Two flat steel links, side by side, carry the front of a camera mast. Each turns on a pin at both ends, so nothing yet makes them move as one. This part ties them into a stiff frame.

Measure along the links from the lower pins; the upper pins are at 172 mm. The links' inner faces are 48 mm apart, and the links are 20 mm wide and 6 mm thick. As the mast swings through 85 degrees, its foot and the camera's bracket come close. Stay between 25 and 150 mm, and within 6 mm of the line through the pins.

If someone leans on one side of the camera, one link's upper end is pushed up and the other's down, with 111 N each. The mast works in sewage. One per machine, 120 a year.

The opposed forces try to turn the links different ways about their lower pins, with 111 N x 0.172 m = 19 N m. The tie has to carry that as twist, so it is a solid plate and not a pair of thin rods.

I mill it from 6061 plate, 10 mm thick and 48 mm wide, to fill the space between the links. It runs from 30 to 146 mm, which leaves a few millimetres to the mast's foot when raised and to the camera's bracket when folded.

Each link is held by two M4 screws into the plate's edge, 13 mm from its ends and so 90 mm apart. The twist puts 19 / 0.09 = 211 N across each screw, which is little for M4. In a 10 mm edge the thread keeps 3 mm of metal on either side. The threads are 11.5 mm deep. The corners are rounded to 5 mm.

Bare aluminium would corrode in sewage where it touches the steel links and screws. So the plate is anodised once it is milled and tapped, and the screws go in with thread lock, which also keeps the wet out of the threads.

The model, in FreeCAD:

```python
"""Guide web. Aluminium 6061, anodised once it is milled and tapped; its screws go in with thread lock."""

import math

import FreeCAD as App
import Part
from FreeCAD import Vector

PITCH = {2: 0.4, 2.5: 0.45, 3: 0.5, 4: 0.7, 5: 0.8, 6: 1, 8: 1.25, 10: 1.5, 12: 1.5, 16: 1.5}
DRILL_POINT = 140
NOSE_R = 5
LINK_X = 24
WEB_T = 10
WEB_SCREW_IN = 13
GUIDE_WEB = (30, 146)


def point_of(d, angle=DRILL_POINT):
    return d / 2 / math.tan(math.radians(angle / 2))


def tap_drill(d):
    return round(d - PITCH[d], 2)


def drilled_depth(d, depth):
    return depth + math.ceil(4 * PITCH[d]) / 2


def tapped(d, depth, at, way):
    """The room of a tapped hole that runs from at along the unit vector way, with a drill's point."""
    drill, end = tap_drill(d), drilled_depth(d, depth)
    thread = Part.makeCylinder(d / 2, depth, at, way)
    tail = Part.makeCylinder(drill / 2, end - depth, at + way * depth, way)
    point = Part.makeCone(drill / 2, 0, point_of(drill), at + way * end, way)
    return thread.fuse([tail, point])


def web_screws(web):
    return [web[0] + WEB_SCREW_IN, web[1] - WEB_SCREW_IN]


web = GUIDE_WEB

plate = Part.makeBox(web[1] - web[0], WEB_T, 2 * LINK_X, Vector(web[0], -WEB_T / 2, -LINK_X))
corners = [e for e in plate.Edges if abs(e.CenterOfMass.y) < 1e-6]
plate = plate.makeFillet(NOSE_R, corners)

for x in web_screws(web):
    for s in (1, -1):
        plate = plate.cut(tapped(4, 11.5, Vector(x, 0, s * LINK_X), Vector(0, 0, -s)))

result = plate
Part.show(result)
```
